At the rear of a hollow robot joint, a slow tube (22.5 mm outside, 20 mm bore for cables) shows the output's angle, and this hub puts an encoder ring on it. With the tube's end as datum, the ring, 56 × 41 × 1.2 mm, must have its reading face 10.4 mm ahead, held there to a fraction of its 0.4 mm sensor gap. Two cone seats in the tube, 90 degrees apart and 4.3 mm ahead, receive M3 cone-point screws. A fixed board with a 34 mm hole lies 1.8 to 0.2 mm ahead and is fitted afterwards. A 25 × 32 × 4 mm ball bearing, its front face 2.4 mm behind the datum, steadies the tube in the cover, whose 25.8 mm opening ends 7.9 mm behind. Loads are light, at 20 rpm; 500 a year.

Position is the whole task, so the hub stops on the tube's end: a 22.52 mm bore steps down to 20 mm there. The ring's distance then depends on one turned length. Bore and ring seat are cut in one chucking, which keeps the ring square and central. Lightly loaded, it can be 6061 aluminium.

A 40.95 mm spigot centres the ring, and a 1.5 mm flange, 56 mm across, backs it fully. The boss behind is 30 mm, which passes the board's hole with 2 mm a side and gives the set screws 3.7 mm of thread. Their cones drop into the tube's seats and fix the angle. They are tightened before the board covers them.

The bearing's journal is 24.98 mm, for bonding rather than pressing, since a press fit would use up the bearing's clearance. A 27.3 mm shoulder touches only its inner ring.

CAD program (CadQuery, mm):

```python
"""Output encoder hub.

Its z points to the rear, from the front face of the ring's spigot; the tube's end, the datum, is at z = 10.2.
Z_... are stations behind the joint's output face.
"""

import cadquery as cq

BORE = 20
PILOT_PLAY = 0.02  # on the diameter, between tube and bore, and between journal and bearing
GLUE_GAP = 0.05
EDGE = 0.3
LEAD_IN = 0.5
Z_TUBE = 3.3
Z_ADAPTER = 26.5
ADAPTER_L = 10.5
Z_PLATE = Z_ADAPTER + ADAPTER_L
PLATE_L = 10.8
Z_HOUSING = Z_PLATE + PLATE_L
HOUSING_L = 46.4
Z_COVER = Z_HOUSING + HOUSING_L
COVER_ROOM = 12.5
COVER_H = 18
TUBE_JOURNAL_D = 25  # ISO 15, 61705
TRACK_D, TRACK_BORE, TRACK_T = 56, 41, 1.2
TRACK_SPIGOT = 1
READ_GAP = 0.4
CHIP_T = 0.9
BOARD_T = 1.6
Z_MOTOR_TRACK = 88.5
Z_READER = Z_MOTOR_TRACK + TRACK_T + READ_GAP + CHIP_T
Z_OUTPUT_TRACK = Z_READER + BOARD_T + CHIP_T + READ_GAP
TUBE_JOURNAL = TUBE_JOURNAL_D - PILOT_PLAY
TUBE_D, TUBE_L = 22.5, 101
Z_OUTPUT_HUB = Z_OUTPUT_TRACK + TRACK_T - TRACK_SPIGOT
OUTPUT_FLANGE, OUTPUT_BOSS_D, OUTPUT_BOSS_L, OUTPUT_SHOULDER_D = 1.5, 30, 11.4, 27.3
SET_SCREWS = [0, 90]
Z_SET_SCREWS = 100
Z_TUBE_BEARING = Z_COVER + COVER_ROOM
TUBE_STOP, OUTPUT_SHOULDER, OUTPUT_HUB_L = (z - Z_OUTPUT_HUB for z in (Z_TUBE + TUBE_L, Z_TUBE_BEARING, Z_COVER + COVER_H))
OUTPUT_HUB_SHAPE = (
    [(TRACK_BORE - GLUE_GAP, 0, 0.2), (TRACK_BORE - GLUE_GAP, TRACK_SPIGOT), (TRACK_D, TRACK_SPIGOT, 0.2), (TRACK_D, TRACK_SPIGOT + OUTPUT_FLANGE, 0.2), (OUTPUT_BOSS_D, TRACK_SPIGOT + OUTPUT_FLANGE),
     (OUTPUT_BOSS_D, OUTPUT_BOSS_L, EDGE), (OUTPUT_SHOULDER_D, OUTPUT_BOSS_L), (OUTPUT_SHOULDER_D, OUTPUT_SHOULDER), (TUBE_JOURNAL, OUTPUT_SHOULDER), (TUBE_JOURNAL, OUTPUT_HUB_L, LEAD_IN)],
    [(TUBE_D + PILOT_PLAY, 0, LEAD_IN), (TUBE_D + PILOT_PLAY, TUBE_STOP), (BORE, TUBE_STOP, EDGE), (BORE, OUTPUT_HUB_L, 0.8)])


def chamfered(outside, inside):
    """The outline of a turned shape as (radius, z), with its chamfers worked in."""
    corners = [(cq.Vector(d / 2, z), rest) for d, z, *rest in (*outside, *reversed(inside))]
    points = []
    for k, (at, rest) in enumerate(corners):
        neighbours = corners[k - 1][0], corners[(k + 1) % len(corners)][0]
        points += [at + (other - at).normalized() * rest[0] for other in neighbours] if rest else [at]
    return [(p.x, p.y) for p in points]


hub = (
    cq.Workplane("XZ")
    .polyline(chamfered(*OUTPUT_HUB_SHAPE))
    .close()
    .revolve(360, (0, 0, 0), (0, 1, 0))
)

set_screw = (
    cq.Workplane("YZ", origin=(OUTPUT_BOSS_D / 2, 0, Z_SET_SCREWS - Z_OUTPUT_HUB))
    .circle(3 / 2)
    .extrude(-OUTPUT_BOSS_D / 4)
)
for angle in SET_SCREWS:
    hub = hub.cut(set_screw.rotate((0, 0, 0), (0, 0, 1), angle))

result = hub
```
